This is the lower half of a miniature servo's gearbox. Tools must open straight; 10,000 a year.

Datum: disc axis on the top face, z up.
- Plate above: 2.5 mm spigots, 1.3 long, at (-7.85, -9.8), (-9.55, 7.4); M1.6 screws through both and at (12.8, 4.05).
- Disc: 2.92 journal down to z = -0.55, 4.6 shoulder at 0.3; 19.7 rim down to -0.7, hollow inside 16.5. A lug under it, centred 7.7 out and 1.4 wide, must be stopped 5° past 0° and -180°.
- Motor: 4 x 11.25, axis y = 8.7, z = -3.06, face x = 7.9; 0.7 shaft to x = 13.4, 3.1 worm at x = 10.95; wires leave at the rear.
- Cross shaft: x = 10.95, z = 0, y = -3.35 to 12.1, 0.9 journals; 3.2 worm at y = 0, 4.2 wheel at y = 8.1. Thrust 2 N either way.
- Board at z = -2.4, with an 8 x 8 x 1.6 sensor to centre on the disc. The lead's three solder joints stand up from it at x = 8.6, y = -3.84, -1.3 and 1.24, and need room.
- Depth limit 7 mm.

Motor, cross shaft, disc and sensor get their seats in one moulding. Glass-filled PBT keeps those seats stiff and takes up little damp.

A deck carries the 3.0 mm journal bore, 0.05 mm under the disc's shoulder. Two posts on its edge meet the disc's lug. Four ribs below the deck centre the sensor with 0.05 mm of play.

The motor lies in a cradle a little less than half its diameter deep, so it drops in from above and the mould draws. It bears on a 1.5 mm seat at each end and against a front wall. The relief between the seats is 0.05 mm deep and takes the glue. A rest with 0.15 mm of play round the shaft's tip catches overloads.

The cross shaft lies in half-round seats of 1.0 mm. Their closed ends take the thrust and leave 0.2 mm of end play. One spigot seat is longer in y, so an error in spacing can't bind the plate.

The part in CadQuery (millimetres):

```python
"""Gear housing."""

import math
import cadquery as cq

X_BACK, X_FRONT = -11.5, 14.5
Y_FAR, Y_NEAR = 12.9, -9.6
BULGE_R = 11.9
X_CHEEK = -10  # back edge beside the bulge
FAR_CORNER_R, NEAR_CORNER_R, NOOK_R = 1.5, 2, 0.6
DRAFT = 1
ROOT_R = 0.2  # inside corners of the mouldings
SEAM = 5.9
HOUSING_H = 2.4
MODULE = 0.3
MESH_ROOM = 0.09  # added between disc and cross worm, since the load draws the disc that way
ADDENDUM = MODULE
WHEEL_TEETH = 12
WHEEL_Y = 6.95
MOTOR_WORM_D = 2.5
MOTOR_WORM_STARTS = 1
CROSS_WORM_D, CROSS_WORM_STARTS, CROSS_WORM_L = 2.6, 2, 3.6
DISC_TEETH = 62
WHEEL_HELIX = math.degrees(math.asin(MOTOR_WORM_STARTS * MODULE / MOTOR_WORM_D))
DISC_HELIX = math.degrees(math.asin(CROSS_WORM_STARTS * MODULE / CROSS_WORM_D))
WHEEL_PITCH_R = WHEEL_TEETH * MODULE / math.cos(math.radians(WHEEL_HELIX)) / 2
DISC_PITCH_R = DISC_TEETH * MODULE / math.cos(math.radians(DISC_HELIX)) / 2
AXLE_X = DISC_PITCH_R + CROSS_WORM_D / 2 + MESH_ROOM
COLLAR_L = WHEEL_Y - CROSS_WORM_L / 2
AXLE_END_L = 5.15
AXLE_L, AXLE_Y = COLLAR_L + 2 * AXLE_END_L, CROSS_WORM_L / 2 - AXLE_END_L
AXLE_SEAT_D, AXLE_SEAT_L, AXLE_WAY_D, AXLE_END_PLAY = 1, 0.9, 1.5, 0.2
WORM_ROOM, SADDLE_W = 0.2, 2.6
MOTOR_D, MOTOR_L, SHAFT_D, SHAFT_L = 4, 11.25, 0.7, 5.5
MOTOR_X, MOTOR_Y = 7.9, 8.7  # front face and axis
MOTOR_DROP = WHEEL_PITCH_R + MOTOR_WORM_D / 2
MOTOR_Z = SEAM - MOTOR_DROP
CRADLE_SEAT_L = 1.5
GLUE_LINE = 0.05
CRADLE_PLAY = 0.2
TIP_PLAY, TIP_REST_PLAY = 0.15, 0.15  # the motor's own bushes carry the worm; the rest round the shaft's tip catches overloads
JOURNAL_BORE = 3
STOP_D, STOP_LUG_R, STOP_POST_R, OVERTRAVEL = 1.4, 7.7, 7.3, 5
AXIAL_PLAY, LEAD_IN = 0.1, 0.3
SCREWS = [(-7.85, -9.8), (-9.55, 7.4), (12.8, 4.05)]
SPIGOTS, SPIGOT_D, SPIGOT_H, SPIGOT_PLAY = SCREWS[:2], 2.5, 1.3, 0.1  # they bring the disc's two bearings into line
WALL, FLOOR_T, TRAY_DEPTH = 0.9, 0.8, 1
TROUGH_Y, TROUGH_DEPTH, TROUGH_CORNER_R = 5.75, 4, 0.5
TROUGH_BACK, BELLY_BACK, BELLY_FRONT = -5.8, -4.2, 13.4
SHELF_DEPTH = TROUGH_DEPTH - FLOOR_T
WIRE_WAY_W = 2.6
DECK_R, DECK_TOP = 6.4, 0.25  # the deck lies close under the disc and keeps it from tipping
NEST_PLAY, NEST_RIB_W = 0.05, 0.8  # four ribs under the deck centre the sensor on the disc's bearing
BOSS_D, SMALL_BOSS_D, SCREW_HOLE_D = 4, 3.3, 1.8
SOLDER_ROOM_W = 1.6  # window in the floor, over the lead's solder joints
SENSOR_W = 8
PITCH = 2.54
LEAD_Y = -1.3
LEAD_PAD_X = 8.6


def level(z):
    return cq.Workplane("XY", origin=(0, 0, z))


def across_x(x, y=0, z=0):
    """A sketch plane square to X; its own x is Y and its own y is Z."""
    return cq.Workplane("YZ", origin=(x, y, z))


def across_y(y, x=0, z=0):
    """A sketch plane square to Y, which extrudes toward +Y."""
    return cq.Workplane("ZX", origin=(x, y, z))


def polar(r, degrees):
    return r * math.cos(math.radians(degrees)), r * math.sin(math.radians(degrees))


def panel(x0, x1, y0, y1, r=0):
    """A rectangle between two corners."""
    plan = cq.Workplane("XY").moveTo((x0 + x1) / 2, (y0 + y1) / 2).rect(x1 - x0, y1 - y0)
    if not r:
        return plan
    face = cq.Face.makeFromWires(plan.val())
    return cq.Workplane(obj=face.fillet2D(r, face.Vertices()).outerWire()).toPending()


def corner(face, point):
    return min(face.Vertices(), key=lambda v: math.dist(v.toTuple()[:2], point))


def edges_at(part, z):
    return part.edges(cq.selectors.BoxSelector((-99, -99, z - 0.01), (99, 99, z + 0.01), boundingbox=True))


def outline(inset=0, draft=0):
    """The plan of the body: a rectangle that bulges round the disc. Draft draws it in further, parallel to itself."""
    inset += draft
    back, front, far, near, cheek, bulge = X_BACK + inset, X_FRONT - inset, Y_FAR - inset, Y_NEAR + inset, X_CHEEK + inset, BULGE_R - inset
    nooks = (math.sqrt(bulge**2 - near**2), near), (cheek, -math.sqrt(back**2 - cheek**2))
    wire = (
        cq.Workplane("XY")
        .moveTo(*nooks[0])
        .lineTo(front, near)
        .lineTo(front, far)
        .lineTo(back, far)
        .lineTo(back, 0)
        .threePointArc(polar(back, 15), nooks[1])
        .lineTo(cheek, -bulge)
        .lineTo(0, -bulge)
        .threePointArc(polar(bulge, -70), nooks[0])
        .close()
        .val()
    )
    plan = cq.Face.makeFromWires(wire)
    for points, r in (
        (((back, far), (front, far)), FAR_CORNER_R - inset),
        (((front, near), (cheek, -bulge)), NEAR_CORNER_R - inset),
        (nooks, NOOK_R + draft),
    ):
        plan = plan.fillet2D(r, [corner(plan, p) for p in points])
    return cq.Workplane(obj=plan.outerWire()).toPending()


def drafted(plan, depth):
    """A body drawn down from z = 0 with draft; plan(d) gives its section drawn in by d."""
    top = plan(0).val()
    bottom = plan(depth * math.tan(math.radians(DRAFT))).val().translate(cq.Vector(0, 0, -depth))
    return cq.Workplane(obj=cq.Solid.makeLoft([top, bottom], True))


def axle_way():
    """The axle's two round seats, with the free way between them."""
    seats = across_y(AXLE_Y - AXLE_END_PLAY / 2, AXLE_X).circle(AXLE_SEAT_D / 2).extrude(AXLE_L + AXLE_END_PLAY)
    way = across_y(AXLE_Y + AXLE_SEAT_L, AXLE_X).circle(AXLE_WAY_D / 2).extrude(AXLE_L - 2 * AXLE_SEAT_L)
    return seats.union(way)


def trough_plan():
    """The plan of the motor trough, running on past the body's far side."""
    return panel(TROUGH_BACK, X_FRONT, TROUGH_Y, Y_FAR + WALL, TROUGH_CORNER_R)


def shelf_plan(draft=0):
    return panel(
        TROUGH_BACK + WALL + draft,
        X_FRONT - WALL - draft,
        TROUGH_Y + FLOOR_T + draft,
        Y_FAR - WALL - draft,
        FAR_CORNER_R - WALL - draft,
    )


def stop_post_angles():
    contact = math.degrees(math.acos((STOP_LUG_R**2 + STOP_POST_R**2 - STOP_D**2) / (2 * STOP_LUG_R * STOP_POST_R)))
    return [OVERTRAVEL + contact, -180 - OVERTRAVEL - contact]


def wire_way():
    return panel(TROUGH_BACK + WALL + AXIAL_PLAY, MOTOR_X - MOTOR_L - CRADLE_PLAY, MOTOR_Y - WIRE_WAY_W / 2, MOTOR_Y + WIRE_WAY_W / 2)


floor_under = TRAY_DEPTH + FLOOR_T
motor_back = MOTOR_X - MOTOR_L - CRADLE_PLAY
worm_room = CROSS_WORM_D / 2 + ADDENDUM + WORM_ROOM

rib_x0, rib_x1 = (SENSOR_W + NEST_PLAY) / 2, DECK_R - FLOOR_T / 2
nest_rib = (
    cq.Workplane("XZ")
    .polyline(
        [
            (rib_x0, LEAD_IN - floor_under),
            (rib_x0 + LEAD_IN, -floor_under),
            (rib_x1, -floor_under),
            (rib_x1, DECK_TOP - FLOOR_T),
            (rib_x0, DECK_TOP - FLOOR_T),
        ]
    )
    .close()
    .extrude(NEST_RIB_W / 2, both=True)
)

# Tray with its floor at half height, and the trough for the motor
housing = level(0).rect(4 * X_FRONT, 4 * Y_FAR).extrude(-HOUSING_H)
underside = outline(WALL).extrude(HOUSING_H - floor_under).translate((0, 0, -HOUSING_H))
housing = housing.cut(underside.cut(trough_plan().extrude(-TROUGH_DEPTH)))
housing = edges_at(housing, -floor_under).fillet(ROOT_R)
housing = housing.union(trough_plan().extrude(-TROUGH_DEPTH))
housing = housing.cut(drafted(lambda d: outline(WALL, d), TRAY_DEPTH))
housing = edges_at(housing, -TRAY_DEPTH).fillet(ROOT_R)
housing = housing.union(level(0).pushPoints(SPIGOTS).circle(BOSS_D / 2).extrude(-HOUSING_H))
housing = housing.union(level(0).pushPoints(SCREWS[2:]).circle(SMALL_BOSS_D / 2).extrude(-HOUSING_H))
housing = housing.intersect(drafted(lambda d: outline(0, d), TROUGH_DEPTH))
belly_top = MOTOR_DROP - TROUGH_DEPTH
belly_w = math.sqrt(MOTOR_Z**2 - belly_top**2)
belly = (
    across_x(BELLY_BACK, MOTOR_Y, -MOTOR_DROP)
    .moveTo(-belly_w, belly_top)
    .threePointArc((0, -MOTOR_Z), (belly_w, belly_top))
    .close()
    .extrude(BELLY_FRONT - BELLY_BACK)
)
housing = housing.union(belly)
housing = housing.cut(drafted(shelf_plan, SHELF_DEPTH))
housing = edges_at(housing, -SHELF_DEPTH).fillet(ROOT_R)

# Cradle of the motor with its glue relief, room for its worm, rest for the shaft's tip, and the way out for its wires
for x0, x1, r in (
    (motor_back, MOTOR_X, MOTOR_D / 2),
    (MOTOR_X - MOTOR_L + CRADLE_SEAT_L, MOTOR_X - CRADLE_SEAT_L, MOTOR_D / 2 + GLUE_LINE),
    (MOTOR_X, AXLE_X, SHAFT_D),
    (MOTOR_X + WALL, BELLY_FRONT - FLOOR_T, MOTOR_WORM_D / 2 + ADDENDUM + WORM_ROOM),
    (AXLE_X, MOTOR_X + SHAFT_L + TIP_PLAY, (SHAFT_D + TIP_REST_PLAY) / 2),
):
    housing = housing.cut(across_x(x0, MOTOR_Y, -MOTOR_DROP).circle(r).extrude(x1 - x0))
housing = housing.cut(wire_way().extrude(-SEAM))

# Deck over the sensor, with the disc's bearing, its two stops and the sensor's nest
deck = level(-TRAY_DEPTH).circle(DECK_R).extrude(TRAY_DEPTH + DECK_TOP)
for angle in stop_post_angles():
    deck = deck.union(
        level(-TRAY_DEPTH)
        .pushPoints([polar(DECK_R, angle)])
        .slot2D(2 * (STOP_POST_R - DECK_R) + STOP_D, STOP_D, angle)
        .extrude(TRAY_DEPTH + DECK_TOP)
    )
housing = housing.union(deck)
housing = housing.cut(level(-floor_under).circle(DECK_R - FLOOR_T).extrude(TRAY_DEPTH + DECK_TOP, taper=DRAFT))
housing = edges_at(housing, DECK_TOP - FLOOR_T).fillet(ROOT_R)
housing = housing.copyWorkplane(level(DECK_TOP)).pushPoints([(0, 0)]).cskHole(JOURNAL_BORE, JOURNAL_BORE + LEAD_IN, 90)
for angle in (0, 90, 180, 270):
    housing = housing.union(nest_rib.rotate((0, 0, 0), (0, 0, 1), angle))

# Saddles of the cross shaft
near_saddle = panel(AXLE_X - SADDLE_W / 2, AXLE_X + SADDLE_W / 2, AXLE_Y - WALL, AXLE_Y + AXLE_SEAT_L, TROUGH_CORNER_R / 2)
housing = housing.union(near_saddle.extrude(-TRAY_DEPTH))
far_saddle = panel(AXLE_X - SADDLE_W / 2, AXLE_X + SADDLE_W / 2, AXLE_Y + AXLE_L - AXLE_SEAT_L, Y_FAR - WALL / 2, TROUGH_CORNER_R / 2)
housing = housing.union(far_saddle.extrude(SHELF_DEPTH, taper=DRAFT / 2).translate((0, 0, -SHELF_DEPTH)))
housing = housing.cut(axle_way())
worm_room_l = CROSS_WORM_L + 4 * WORM_ROOM
housing = housing.cut(
    panel(AXLE_X - worm_room, AXLE_X + worm_room, -worm_room_l / 2, worm_room_l / 2, TROUGH_CORNER_R).extrude(-floor_under)
)

# Room for the lead's clipped ends and their solder
housing = housing.cut(
    level(-TRAY_DEPTH)
    .pushPoints([(LEAD_PAD_X, LEAD_Y)])
    .slot2D(2 * PITCH + SOLDER_ROOM_W, SOLDER_ROOM_W, 90)
    .extrude(-FLOOR_T)
)

# Seats of the plate's spigots, one of them long, and the screws' ways
housing = housing.cut(
    level(0)
    .pushPoints(SPIGOTS[:1])
    .slot2D(SPIGOT_D + 3 * SPIGOT_PLAY, SPIGOT_D + SPIGOT_PLAY, 90)
    .extrude(-SPIGOT_H - AXIAL_PLAY)
)
housing = housing.cut(
    level(0).pushPoints(SPIGOTS[1:]).circle((SPIGOT_D + SPIGOT_PLAY) / 2).extrude(-SPIGOT_H - AXIAL_PLAY)
)
housing = housing.cut(level(0).pushPoints(SCREWS).circle(SCREW_HOLE_D / 2).extrude(-SEAM))

result = housing
```
